Two cabinet doors meet in the middle of an opening and need something to close against and latch behind. Taking the centre of the opening, in the plane of the frame rails' back faces, as datum (z forward), the rails' inner faces lie at y ±310 mm and their M6 nut slots at y ±330 in those back faces; the doors span y −257.5 to 256.5 with their inside at z 36.5, their folded edges reach back to z 23, and 2 mm of rubber goes between door and stop. The sheet surround of the doors has folded edges along the rails, which fill y −310 to −308.5 and 307.5 to 309 and reach back to z 8. Latch bodies fill x 41 to 63 mm on each side, and their cams turn with the front face at z −2.5 and reach in to x 22; the load is a door pushed shut by hand, the cabinet stands indoors, and 150 pieces are needed a year.

The piece needs two stop edges in front and a latch face behind, so one folded channel does both. It is laser cut from 2 mm DC01, folded and powder coated.

The web lies on the rails' back faces. It is 690 mm long, laps each rail by 35 mm and has four 7 mm holes for M6 screws. Its back is at z −2, so the cams pass 0.5 mm behind it and overlap its flat part by 9 mm on each side.

The channel is 70 mm wide outside, which keeps its flanges 6 mm inside the latch bodies. They stand 34.5 mm high, and the rubber brings them to the doors at 36.5.

That height runs for only 502 mm, so it fits between the doors' folded edges with at least 4 mm at each end. Further out the flanges drop to 18 mm and pass 5 mm behind those edges. They end at 606 mm, 7 mm short of each rail and at least 4.5 mm short of the surround's folded edges.

The model, in build123d:

```python
"""Mullion. A channel. The doors close against its flanges, and their cams turn behind its web."""

from build123d import *

HEIGHT = 800
TABLE = 10
CASTOR = 80
CASTOR_PLATE = 10
RAIL = 40
FRAME_Z = (CASTOR + CASTOR_PLATE, HEIGHT - TABLE)
OPENING = FRAME_Z[1] - FRAME_Z[0] - 2 * RAIL
FLOOR_SHEET = 2
SHEET = 1.5
PANEL_SET_IN = 2
DOOR = (370, 514, 15, 4)
MULLION, MULLION_BEND, DOOR_STOP = 70, 2, (2, 1.2, 9)  # the rubber trim on each stop edge: crown, wall, height
MULLION_FLANGES = [(OPENING - 14, 18), (DOOR[1] - 12, RAIL - PANEL_SET_IN - SHEET - DOOR_STOP[0])]  # length and height, in two steps
CUT = Mode.SUBTRACT


def slab(w, h, r, z0, z1, at=(0, 0), mode=Mode.ADD):
    with BuildSketch(Plane.XY.offset(z0)) as outline:
        with Locations(at):
            RectangleRounded(w, h, r)
    extrude(outline.sketch, z1 - z0, mode=mode)


def corners(w, h, at=(0, 0)):
    return [(at[0] + i * w / 2, at[1] + j * h / 2) for i in (-1, 1) for j in (-1, 1)]


MULLION_SCREWS, MULLION_WEB = corners(40, OPENING + RAIL), (MULLION - 12, OPENING + RAIL + 30)

outer = MULLION_BEND + FLOOR_SHEET
with BuildPart() as mullion:
    slab(*MULLION_WEB, 3, -FLOOR_SHEET, 0)
    for length, height in MULLION_FLANGES:
        with BuildSketch(Plane.XZ):
            with Locations((0, height)):
                RectangleRounded(MULLION, 2 * (height + FLOOR_SHEET), outer)
                RectangleRounded(MULLION - 2 * FLOOR_SHEET, 2 * height, MULLION_BEND, mode=CUT)
                Rectangle(2 * MULLION, 2 * height, align=(Align.CENTER, Align.MIN), mode=CUT)
        extrude(amount=length / 2, both=True)
    with Locations(*MULLION_SCREWS):
        Hole(3.5)

result = mullion.part
```
